- Rear case of a fanless 12 V supply: holds the boards, grips a DIN rail.
- Datum: centre of rear face; x up, y along the rail, z forward. Room: 105 × 45 mm.
- Rail: 35 mm, lips 1.0–1.5 mm, centred on x = 1.1.
- Slider behind its lower lip: 22 mm wide, flanges from z = 2.1, stroke 3.5 mm; takes 140 N rearward. Its 17 N spring bears at x = −35.1, z = 2.5.
- Main board: 84 × 1.6 mm, upright, y = 13–14.6, from z = 6.
- Terminal board: 85.6 × 37.6 mm, corners on z = 75.6; 100 N push.
- Cap: seam z = 78.8; four 3.6 mm barbs at x = ±24.3, front faces at z = 73.8; 100 N pull, hand squeezes.
- Air 50 °C, 8 W loss, mains inside; no 12 mm finger may enter.
- 100,000 a year, cheaply. Our moulds take at most four slides.

Heat, rail grip and four slides rule this part. I mould it in ABS V0: flame-retardant for mains, and cheaper than polycarbonate. The core leaves through the open front, so the walls draft 0.5° from 2 mm just behind the cap's rebate.

- Thirteen 2.9 mm slots in each end leave about 13 × 2.9 × 27 = 1,000 mm² for rising air and keep fingers out.
- A fixed hook stands 2.5 mm into the rail recess. Its wedge rises to 0.9 mm from the pad's level, less than either lip's thickness, so both are drawn tight.
- Four lugs carry the slider's flanges. Openings in front of them let the core form them without another slide. I estimate 24 MPa there, to be tested.
- Ribs guide the main board; corner seats carry the terminal board.
- Four 4.4 × 3 mm windows take the barbs. Eight ribs behind the cap's rim stop a squeeze from freeing them.

End slides form the vents; side slides the windows, grooves and hook slot.

CAD program (CadQuery, mm):

```python
"""Body, drawn lying on its rear face: the axes are the brief's, but up, above and top here mean +z, the brief's forward."""

from math import radians, tan
import cadquery as cq

UP = (True, True, False)
length = 90
width = 40
seam = 78.8
wall, corner, inside_r, draft = 2, 1.2, 0.5, 0.5
play, slack = 0.2, 0.3  # clearance a side, and over a whole size
slope = tan(radians(draft))
lip_w, lip_h = 0.95, 1.3  # rebate of the seam
groove_w, groove_depth, groove_z, groove_pitch, louvre_depth = 2.9, 0.5, 13, 4.4, 1.2
groove_tips = [13.3, 16.2, 18.9, 21.1, 23, 24.7, 26.1, 27.3, 28.4, 29.4, 30.3, 31.1, 31.7]
vent_w, rib_pitch, rib_w, rib_x = 32, 11.7, 1.1, 40.9  # vents and the ribs behind them
window_w, window_h, window_pitch, window_top = 4.4, 3, 48.6, 73.9
tab_w = 9
channel_depth = 0.6
channel_l = 5.8
keeper_xs, keeper_t, keeper_h = (12, 30.6), 1.2, 2  # ribs behind the cap's rim
tab_y, keeper_y = width / 2 - wall + channel_depth - play / 2, width / 2 - wall - play
rail_x, rail_w, rail_z, hook_reach = -16.7, 35.6, 4, 2.5
hook_x = rail_x + rail_w
hook_tip = hook_x - hook_reach
hook_tip_z, hook_root_z, hook_slot, lead_in = 0.9, 2.6, 1.2, 0.5
hook_knee, hook_knee_z = 0.5, 1.9  # the wedge is hollowed here by 0.3, to seat the deep rail's 1.5 lip too
pad_x, pad_z, pad_ramp = 14.5, 3.5, 2.4
slider_l = 29.7
slider_w = 19
head_w = 22
head_l = 10
flange_z = 2.1
stroke = 3.5
pry_x = -27.2
pry_l = 6
pry_w = 1.4
catch_x = -23.4
rake = 0.25
lug_w, lug_pairs = 1.5, [(-5.5, 9, head_w), (-17, 4.5, slider_w)]  # middle, length, and width over the flanges
post_l, post_w, post_h = 3, 2.1, 2.4
spring_x = -18.4
board_t = 1.6
board_y = 13
tongue_l = 64
guide_w, guide_pitch = 1.2, 76
floor = rail_z + wall
deck = seam - lip_h - slack  # the terminal board's face
seat_z = deck - board_t
seat_w = 37.9


def both_sides(edge):
    return edge + [(-x, y) for x, y in reversed(edge)]


def front_and_back(edge):
    return edge + [(x, -y) for x, y in reversed(edge)]


def rounded(long, across, radius):
    return cq.Sketch().rect(long, across).vertices().fillet(radius)


def upright_ribs(points, long, across, top):
    """Drafted ribs from the wall up to their top, where they measure long by across."""
    spread = 2 * (top - wall) * slope
    return (
        cq.Workplane("XY", origin=(0, 0, wall))
        .pushPoints(points)
        .rect(long + spread, across + spread)
        .extrude(top - wall, taper=draft)
    )


def cavity(bottom):
    """A drafted cavity from the seam down to a rounded bottom."""
    return (
        cq.Workplane("XY", origin=(0, 0, seam))
        .placeSketch(rounded(length - 2 * wall, width - 2 * wall, corner))
        .extrude(bottom - seam, taper=draft)
        .faces("<Z").edges().fillet(inside_r)
    )


def body_room():
    """The inside of the body; its floor rises over the rail and the latch, and a channel leads each snap tab to its window."""
    latch_y = head_w / 2 + wall + 0.5
    raised = (
        cq.Workplane("XY", origin=(0, 0, wall))
        .polyline(front_and_back([
            (-length, latch_y),
            (rail_x - wall - 0.3, latch_y),
            (rail_x - wall - 0.3, width / 2),
            (hook_x + wall + 0.3, width / 2),
        ]))
        .close()
        .extrude(floor, taper=2 * draft)
    )
    channels = (
        cq.Workplane("XY", origin=(window_pitch / 2, 0, seam - channel_l))
        .placeSketch(rounded(tab_w + 2 * slack, 2 * tab_y + play, slack))
        .extrude(channel_l, taper=-draft)
        .mirror("YZ", union=True)
    )
    return cavity(wall).cut(raised).union(cavity(floor)).union(channels)


def lugs(low, high):
    """The slider's lugs between two heights; above them, the windows through which the core forms them."""
    blocks = cq.Workplane("XY")
    for x, long, across in lug_pairs:
        blocks = blocks.union(
            cq.Workplane("XY", origin=(rail_x + x, 0, low))
            .rarray(1, across + 2 * play - lug_w, 1, 2)
            .box(long, lug_w, high - low, centered=UP)
        )
    return blocks


def hook_room():
    """The slot over the fixed hook, whose wedge draws the rail's lip up to the pad."""
    reach = width / 2 + 1
    return (
        cq.Workplane("XZ", origin=(0, reach, 0))
        .polyline([
            (hook_tip - play / 2, hook_tip_z), (hook_x - hook_knee, hook_knee_z), (hook_x, hook_root_z),
            (hook_x, hook_root_z + hook_slot), (hook_tip - play / 2, pad_z),
        ])
        .close()
        .offset2D(reach * slope, "intersection")
        .extrude(reach, taper=draft)
        .mirror("XZ", union=True)
    )


body = cq.Workplane("XY").box(length, width, seam, centered=UP).edges("|Z").fillet(corner)
body = body.cut(body_room())
body = body.cut(
    cq.Workplane("XY", origin=(0, 0, seam))
    .placeSketch(rounded(length - 2 * lip_w, width - 2 * lip_w, corner))
    .extrude(-lip_h - slack)
)

# Graded grooves on both sides run round the corners into the vents
levels = [groove_z + k * groove_pitch for k in range(len(groove_tips))]
slots = []
for z, left, right in zip(levels, groove_tips, reversed(groove_tips)):
    slots += [(-left - length / 4, z), (right + length / 4, z)]
for side in (1, -1):
    body = body.cut(
        cq.Workplane("XZ", origin=(0, -side * width / 2, 0))
        .pushPoints(slots)
        .slot2D(length / 2, groove_w)
        .extrude(-side * groove_depth)
    )
ends = [(x, z) for z in levels for x in (-length / 2, length / 2)]
core = (
    cq.Workplane("XY")
    .placeSketch(rounded(length - 2 * louvre_depth, width - 2 * groove_depth, corner / 2))
    .extrude(seam)
)
body = body.cut(
    cq.Workplane("XZ").pushPoints(ends).rect(2 * wall, groove_w).extrude(width / 2, both=True).cut(core)
)
body = body.cut(
    cq.Workplane("XZ").pushPoints(ends).rect(4 * wall, groove_w).extrude(vent_w / 2, both=True)
)

# Three ribs tie the louvres; the board slides down between the third and a rib of the side wall
ribs = upright_ribs(
    [(x, y) for x in (-length / 2, length / 2) for y in (-rib_pitch, 0, rib_pitch)],
    length - 2 * rib_x, rib_w, seam,
)
guide_y = board_y + board_t + play + (seat_z - floor) * slope
guides = upright_ribs(
    both_sides([(guide_pitch / 2, guide_y + 0.75 * wall)]), guide_w, 1.5 * wall, seat_z
)
body = body.union(
    ribs.union(guides).intersect(
        cq.Workplane("XY").box(length - 2 * louvre_depth, width, seat_z, centered=UP)
    )
)

# Seats for the terminal board's corners, level with the ribs
seat_l = (length - tongue_l) / 2 - wall
body = body.cut(
    cq.Workplane("XY", origin=((tongue_l + seat_l) / 2, 0, seat_z))
    .placeSketch(rounded(seat_l, seat_w, corner / 2))
    .extrude(board_t)
    .mirror("YZ", union=True)
)

# A keeper on each side of each window backs the cap's rim, so that a squeeze can't free the barbs
rim = (
    cq.Workplane("YZ")
    .polyline([
        (keeper_y, deck), (width, deck), (width, seam + keeper_h),
        (keeper_y - lead_in, seam + keeper_h), (keeper_y, seam + lead_in),
    ])
    .close()
    .extrude(length, both=True)
)
keepers = (
    upright_ribs(
        both_sides([(x, keeper_y - keeper_t / 4) for x in keeper_xs]),
        guide_w, 1.5 * keeper_t, seam + keeper_h,
    )
    .cut(rim)
    .mirror("XZ", union=True)
)
body = body.union(keepers)
body = body.cut(
    cq.Workplane("XY", origin=(0, 0, window_top - window_h))
    .rarray(window_pitch, width, 2, 2)
    .box(window_w, 3 * wall, window_h, centered=UP)
)

# Rail recess: floor and pad are flat from side to side
body = body.cut(
    cq.Workplane("XZ")
    .polyline([
        (rail_x - lead_in, -lead_in), (hook_tip + lead_in, -lead_in), (hook_tip, lead_in), (hook_tip, pad_z),
        (pad_x, pad_z), (pad_x - pad_ramp, rail_z), (rail_x, rail_z),
    ])
    .close()
    .extrude(width, both=True)
)
body = body.cut(hook_room())

# Latch channel: the two ends of its neck stop the slider
catch, stop, edge = rail_x + catch_x, rail_x - head_l - stroke, slider_w / 2
head_y = head_w / 2 + play
body = body.cut(
    cq.Workplane("XY")
    .polyline(front_and_back([
        (rail_x + 1 - slider_l, head_y),
        (catch + rake * (head_y - edge), head_y),
        (catch + rake * play, edge + play),
        (stop, edge + play),
        (stop, head_y),
        (rail_x + 1, head_y),
    ]))
    .close()
    .extrude(rail_z, taper=draft)
)
body = body.union(lugs(0, flange_z - play))
body = body.cut(lugs(flange_z - play, floor))
body = body.union(
    cq.Workplane("XY", origin=(rail_x + spring_x - post_l / 2, 0, rail_z - post_h))
    .box(post_l, post_w, post_h, centered=UP)
)

# Scoop that leads a screwdriver into the slider's slot
body = body.cut(
    cq.Workplane("XZ")
    .polyline([
        (-length / 2, rail_z), (rail_x + pry_x + pry_w / 2, rail_z), (-length / 2, groove_z - groove_w),
    ])
    .close()
    .extrude(pry_l / 2 + 1, both=True)
)

result = body
```
